This is the upper blade of a pair of grooming scissors, the half that the fingers hold still. Measure from the pivot centre on the plane where the blades meet: tips toward −x, cutting edge toward +y, outer face toward +z. The mating blade's tip is at x = −103.5, and the two edges must press on each other wherever they cross. A pivot post, 3.47 mm across four flats and 3.99 mm over its rounded corners, must turn with this blade. Around the post lie two 8 mm disc springs, 0.69 mm high together when set, and an 8 mm plate 0.4 mm thick, all beneath a screw head whose underside is at z = 3.4. A soft steel handle joins along the line from (14.5, 7.5) to (22.2, 0.9). The springs press with 28 N, and a mat of hair can load the pivot sideways with 117 N. The blade meets wet hair and disinfectant; 5,000 are needed yearly at modest cost.

The blade needs a hard stainless edge at a modest price, so it is 420, drop forged with 5 degrees of draft, milled soft, then hardened to about 55 HRC and ground.

It is 3.2 mm thick at the pivot. An 8.2 mm recess, 1.1 mm deep, takes the springs and plate and leaves 2.1 mm of steel around the 3.5 mm square hole. On one flat the worst load averages 117 / (2.0 × 2.1) = 28 MPa. The hole's 0.75 mm corner radii suit milling and ease hardening.

From the pivot on, the inner face curves to 0.2 mm past the meeting plane at the tip, so closing presses the edges together. A hollow up to 0.14 mm deep keeps the faces apart and leaves a 0.6 mm line along the edge. The flat ride ends at x = 12; behind it the face stands back 0.1 mm so the weld cannot rub. The edge wedge is 45 degrees, on an arc of 680 mm radius.

CAD program (CadQuery, mm):

```python
"""Finger blade."""

from math import cos, hypot, radians, sin, sqrt, tan
import cadquery as cq

BLADE_LENGTH, HALF_WIDTH, BLADE_T = 103.5, 7.5, 3.2
BACK_R, TIP_R, HEEL_R = 1000, 2, 6
TAPER_X, TAPER_R = -10, 2300
DRAFT, BLADE_FILLET = 5, 1
PLUNGE_X, PLUNGE_ANGLE = -6.4, 60
EDGE_R, EDGE_INSET = 680, 0.3
EDGE_CENTRE = (PLUNGE_X, HALF_WIDTH - EDGE_INSET - EDGE_R)
EDGE_ANGLE, FACE_ANGLE, CONVEX_R = 45, 10, 4.2
SIDE_ARC = 7  # degrees; from there the side runs straight to the tip, just outside the edge
HOLLOW_R, RIDE_LINE, HOLLOW_START, HOLLOW_END = 150, 0.6, -90, -7  # hollow of the inner face
HOLLOW_XS = range(-80, -7, 12)
SET, SET_XS = 0.2, range(0, -120, -10)
RIDE_END, RIDE_RELIEF = 12, 0.1  # behind the ride the inner face stands back, so that weld and soft handle never rub
SEAM_START = (14.5, HALF_WIDTH)
FINGER_HEEL = ((15.6, -HALF_WIDTH), (22.2, 0.9))
SQUARE_HOLE = 3.5
SQUARE_HOLE_R = 0.75
DISC_D = 8
RECESS_D, RECESS_DEPTH = DISC_D + 0.2, 1.1
FAR = 100  # where a trimming sketch ends, clear of the piece


def edge_y(x):
    return EDGE_CENTRE[1] + sqrt(EDGE_R**2 - (x - PLUNGE_X) ** 2)


def bow_z(x):
    """The inner face along the set. It curves more tightly as the blade thins, so that the edges bear at one point only."""
    along = -x / BLADE_LENGTH
    return -SET * (along**2 + along**3) / 2


def hollow_depths():
    """(x, z) along the floor of the hollow: it follows the bow, leaves a ride line along the edge and runs out where the blade narrows to its tip."""
    depths = [(x, hypot(HOLLOW_R, edge_y(x) - bow_z(x) - RIDE_LINE) - HOLLOW_R) for x in HOLLOW_XS]
    return [(x, bow_z(x) + depth) for x, depth in [(HOLLOW_START, -0.02), *depths, (HOLLOW_END, -0.02)]]


def round_corner(wire, corner, radius):
    vertex = min(wire.Vertices(), key=lambda v: (v.Center() - cq.Vector(*corner)).Length)
    return wire.fillet2D(radius, [vertex])


def blade_outline(z):
    """The outline at height z, where the draft has drawn it in."""
    inset = z * tan(radians(DRAFT))

    def back_y(x):
        return BACK_R - HALF_WIDTH - sqrt((BACK_R - inset) ** 2 - x**2)

    # the straight sides of the heel
    points = [(0, -HALF_WIDTH), *FINGER_HEEL, SEAM_START, (PLUNGE_X, HALF_WIDTH)]
    points = [cq.Vector(*p) for p in points]
    corners = []
    for a, b, c in zip(points, points[1:], points[2:]):
        u, v = (b - a).normalized(), (c - b).normalized()
        corner = b + (v - u) * (inset / u.cross(v).z)
        corners.append((corner.x, corner.y))

    # the side, tangent to the heel
    run = BLADE_LENGTH + PLUNGE_X
    drop = HALF_WIDTH - edge_y(-BLADE_LENGTH) - SET - EDGE_INSET
    side_r = (run**2 + drop**2) / (2 * drop)
    turn = radians(SIDE_ARC)
    side_x = PLUNGE_X - (side_r - inset) * sin(turn)
    side_y = HALF_WIDTH - side_r + (side_r - inset) * cos(turn)
    tip_x = inset - BLADE_LENGTH

    outline = (
        cq.Workplane("XY", origin=(0, 0, z))
        .moveTo(0, back_y(0))
        .lineTo(*corners[0])
        .lineTo(*corners[1])
        .lineTo(*corners[2])
        .lineTo(PLUNGE_X, HALF_WIDTH - inset)
        .tangentArcPoint((side_x, side_y), relative=False)
        .lineTo(tip_x, side_y + (tip_x - side_x) * tan(turn))
        .lineTo(tip_x, back_y(tip_x))
        .threePointArc((tip_x / 2, back_y(tip_x / 2)), (0, back_y(0)))
        .close()
        .val()
    )
    outline = round_corner(outline, (tip_x, back_y(tip_x), z), TIP_R - inset)
    return round_corner(outline, (*corners[0], z), HEEL_R - inset)


def on_rim(edge):
    """Whether an edge runs round the outer face, the weld seam excepted."""
    centre = edge.Center()
    on_top = min(edge.startPoint().z, edge.endPoint().z) > 0
    at_taper = abs(centre.x - TAPER_X) < 0.01
    at_seam = centre.x > SEAM_START[0] and centre.y > FINGER_HEEL[1][1]
    return on_top and not at_taper and not at_seam


def blade_blank():
    """A blade before its bevel and set: thinner toward the tip, its rim rounded except at the weld."""
    plate = cq.Solid.makeLoft([blade_outline(-2 * SET), blade_outline(BLADE_T + 1)], True)
    taper_end = (
        TAPER_X - TAPER_R * sin(radians(3)),
        BLADE_T - TAPER_R * (1 - cos(radians(3))),
    )
    taper = (
        cq.Workplane("XZ")
        .moveTo(FAR, BLADE_T)
        .lineTo(TAPER_X, BLADE_T)
        .tangentArcPoint(taper_end, relative=False)
        .lineTo(TAPER_X, -FAR)
        .lineTo(FAR, -FAR)
        .close()
        .extrude(2 * HALF_WIDTH, both=True)
    )
    relief = cq.Workplane("XY", origin=(RIDE_END, 0, RIDE_RELIEF - BLADE_T)).box(
        FAR, FAR, BLADE_T, centered=(False, True, False)
    )
    blank = cq.Workplane(obj=plate).intersect(taper)
    return blank.edges().filter(on_rim).fillet(BLADE_FILLET).cut(relief)


def bevel():
    """What the convex outer face and its plunge step take off a blank."""
    edge, face = radians(EDGE_ANGLE), radians(FACE_ANGLE)
    section = cq.Plane(origin=(PLUNGE_X, edge_y(PLUNGE_X), 0), xDir=(0, -1, 0), normal=(-1, 0, 0))
    cut = (
        cq.Workplane(section)
        .moveTo(-cos(edge), -sin(edge))
        .lineTo(0, 0)
        .tangentArcPoint(
            (CONVEX_R * (sin(edge) - sin(face)), CONVEX_R * (cos(face) - cos(edge))),
            relative=False,
        )
        .polarLine(2 * HALF_WIDTH, FACE_ANGLE)
        .lineTo(-cos(edge), 2 * BLADE_T)
        .close()
        .revolve(9, (EDGE_R, 0), (EDGE_R, 1))
    )
    plunge = cq.Plane(
        origin=(PLUNGE_X, 0, BLADE_T),
        xDir=(0, 1, 0),
        normal=(-sin(radians(PLUNGE_ANGLE)), 0, cos(radians(PLUNGE_ANGLE))),
    )
    return cut.cut(cq.Workplane(plunge).rect(FAR, FAR).extrude(-FAR))


def blade():
    bow = (
        cq.Workplane("XZ")
        .spline([(x, bow_z(x)) for x in SET_XS])
        .lineTo(SET_XS[-1], -1)
        .lineTo(RIDE_END, -1)
        .lineTo(RIDE_END, 0)
        .close()
        .extrude(2 * HALF_WIDTH, both=True)
    )
    *floor, run_out = hollow_depths()
    hollow = (
        cq.Workplane("XZ")
        .spline(floor)
        .lineTo(*run_out)
        .lineTo(HOLLOW_END, -HOLLOW_R)
        .lineTo(HOLLOW_START, -HOLLOW_R)
        .close()
        .revolve(360, (0, -HOLLOW_R), (1, -HOLLOW_R))
    )
    return blade_blank().cut(bevel()).cut(bow).cut(hollow)


recess = cq.Workplane("XY", origin=(0, 0, BLADE_T)).circle(RECESS_D / 2).extrude(-RECESS_DEPTH)
square = cq.Sketch().rect(SQUARE_HOLE, SQUARE_HOLE).vertices().fillet(SQUARE_HOLE_R)
square_hole = cq.Workplane("XY").placeSketch(square).extrude(BLADE_T)

result = blade().cut(recess).cut(square_hole)
```
